Two flat cables, 3 mm thick, follow a robot's travelling arm in a rolling loop, and need a level track under them across the full width of the tower, between two side plates whose inner faces are 548 mm apart. A cable clamp with an M4 stud and a foot 16 mm square fixes their standing ends on the track's centre line, 241.5 mm from the left plate. The cables weigh next to nothing, but a mechanic may lean on the middle with 50 N; the tower is dry inside, and 40 are built a year.

A plain flat bar does this: 25 x 8 mm aluminium 6061, sawn to 548 mm, drilled in a jig and anodised. The smooth top lets the cables roll without snagging, and 25 mm gives the clamp's foot 4.5 mm to spare on each side.

Two M4 threads in each end, 14 mm apart, hold it through the side plates and keep it from tipping. They also limit the thickness: in 8 mm, 2 mm of metal remains above and below a thread.

The mechanic's 50 N bends the bar most severely at the clamp's through hole, where 21 mm of width is left: 25 N x 241.5 mm / (21 x 8² / 6) = 27 MPa. It sags about 2.3 mm and springs back.

CAD program (CadQuery, mm):

```python
"""Loop shelf, where it sits in the robot: x counts from the robot's left side, so the left plate's inner face is at x = 13.5; the bar's top is at z = 360."""

import math
import cadquery as cq

PITCH = {3: 0.5, 4: 0.7, 5: 0.8, 6: 1.0}  # ISO coarse threads
PREP_W = 575
SKIN_T = 1.5
FRAME_T = 4
UPRIGHT_T = 8
UPRIGHT_X = FRAME_T + SKIN_T
INNER_X = (UPRIGHT_X + UPRIGHT_T, PREP_W - UPRIGHT_X - UPRIGHT_T)
LOOP_Y, LOOP_SHELF = 557, (25, 8, 360)  # the arm's cables roll on a bar: its width, thickness and top


def about(middle, size):
    return middle - size / 2, middle + size / 2


def thread_depth(d, length, grip):
    """The tap goes a pitch and a half past the screw's tip."""
    return math.ceil(length - grip + 1.5 * PITCH[d])


def tapped(d, thread):
    """A blind tapped hole along x, drawn at the major diameter, with the tap drill's hole below."""
    r, drill_r, depth = d / 2, (d - PITCH[d]) / 2, thread + 2
    tip = depth + drill_r / math.tan(math.radians(59))
    return (
        cq.Workplane("XY")
        .polyline([(0, 0), (0, r), (thread, r), (thread, drill_r), (depth, drill_r), (tip, 0)])
        .close()
        .revolve(360, (0, 0, 0), (1, 0, 0))
    )


def make_loop_shelf():
    width, t, top = LOOP_SHELF
    bar = (
        cq.Workplane("XY", origin=(PREP_W / 2, LOOP_Y, top - t))
        .box(INNER_X[1] - INNER_X[0], width, t, centered=(True, True, False))
    )

    # The same screws into the left and the right side of the preparation unit
    screw_hole = tapped(4, thread_depth(4, 16, UPRIGHT_T))
    for y in about(LOOP_Y, 14):
        left = screw_hole.translate((INNER_X[0], y, top - t / 2))
        right = left.mirror("YZ", (PREP_W / 2, 0, 0))
        bar = bar.cut(left).cut(right)

    # Cable clamps on studs, at the ends of a moving loop
    return bar.faces(">Z").workplane(origin=(255, LOOP_Y, top)).hole(4)


result = make_loop_shelf()
```
